- This shaft turns two coarse focus knobs together and lifts a microscope's stage about 25 mm a turn.
- Rack: module 0.5, 20 degrees, 9 mm wide, centred on the shaft's middle (the datum), with its pitch line 4 mm from the axis.
- Bearing: a fixed sleeve with a 10 mm bore, reaching 56.9 mm to each side, with a window for the rack. The shaft goes in endways.
- Knob hubs: 8 mm bore, 57 to 62 mm from the middle on both sides, held by set screws.
- A separate 2.47 mm shaft turns inside, full length, in a bush at each end, 4.53 mm outside and 4 mm long.
- Load: 10 N at the rack in use. A student forcing a knob gives 584 N mm, or 146 N at the rack.
- 4,000 a year, indoors, greased.

A lift of 25 mm a turn at module 0.5 means 16 teeth on an 8 mm pitch circle. Their tips reach 9 mm, so they pass through the sleeve's 10 mm bore when the shaft is pushed in. Shaft and teeth can therefore be one piece: turned from steel tube, then hobbed.

Forced against a stop, a tooth sees 146/(9 x 0.5 x 0.295) = 110 MPa, which free-cutting steel takes without hardening.

The toothed length is 10 mm, 1 mm more than the rack. Beside it the shaft is necked to 6.6 mm, just under the tooth roots, so the hob can run out. From 17 to 57 mm each side it is 9.95 mm and runs in the sleeve. The ends step down to 7.97 mm for the hubs.

A 3 mm bore keeps clear of the inner shaft. Only the reamed 4.5 mm seats at the ends hold its bushes. Blackening protects the surface.

The model, in OpenSCAD:

```openscad
// Focus pinion.

$fn = 96;

MODULE = 0.5;
FOCUS_TEETH = 16;
BACKLASH = 0.05;
KNOB_X = 57;
HUB_T = 5;
BUSH_D = 4.5;
BUSH_L = 4;
BORE_D = 3;
eps = 0.5;

function polar(r, angle) = r * [cos(angle), sin(angle)];

// Centre of the circle through three points.
function centre(a, b, c) =
    let (u = b - a, v = c - a)
    a + [v.y * (u * u) - u.y * (v * v), u.x * (v * v) - v.x * (u * u)] / (2 * cross(u, v));

// Points of the arc from a through b to c.
function arc(a, b, c, steps = 12) =
    let (
        o = centre(a, b, c),
        p = a - o,
        q = c - o,
        start = atan2(p.y, p.x),
        sweep = atan2(cross(p, q), p * q)
    )
    [for (i = [0:steps]) o + polar(norm(p), start + sweep * i / steps)];

// Revolves a section of [diameter, z] corners about z.
module turn(profile) {
    rotate_extrude()
        polygon([for (p = profile) [p.x / 2, p.y]]);
}

// Involute teeth of 20 degrees, the first on +x.
module teeth(m, count, z0, z1) {
    pitch = m * count / 2;
    base = pitch * cos(20);
    tip = pitch + m;
    root = pitch - m * 1.25;
    mid = (root + tip) / 2;

    function involute(r) =
        let (a = acos(min(1, base / r)))
        tan(a) * 180 / PI - a;
    function half(r) =
        (m * PI / 2 - BACKLASH) / (2 * pitch) * 180 / PI + involute(pitch) - involute(r);

    // Each tooth climbs one flank and comes down the other.
    rise = arc(polar(root, -half(root)), polar(mid, -half(mid)), polar(tip, -half(tip)));
    fall = arc(polar(tip, half(tip)), polar(mid, half(mid)), polar(root, half(root)));

    translate([0, 0, z0])
        linear_extrude(z1 - z0)
            polygon([
                for (k = [0:count - 1], p = concat(rise, fall))
                    polar(norm(p), atan2(p.y, p.x) + 360 * k / count)
            ]);
}

// A drilled hole from z = 0 upward, with the cone of the drill's point.
module drill(d, depth) {
    turn([[0, -eps], [d, -eps], [d, depth], [0, depth + 0.6 * d / 2]]);
}

end = KNOB_X + HUB_T;
half = [[6.6, 17], [9.95, 17], [9.95, KNOB_X], [7.97, KNOB_X], [7.97, end], [0, end]];

difference() {
    union() {
        turn(concat(half, [for (i = [len(half) - 1:-1:0]) [half[i].x, -half[i].y]]));
        teeth(MODULE, FOCUS_TEETH, -5, 5);
    }
    cylinder(d = BORE_D, h = 2 * (end + eps), center = true);

    // bush seats
    for (turned = [0, 180])
        rotate([turned, 0, 0])
            translate([0, 0, -end])
                drill(BUSH_D, BUSH_L + 0.5);
}
```
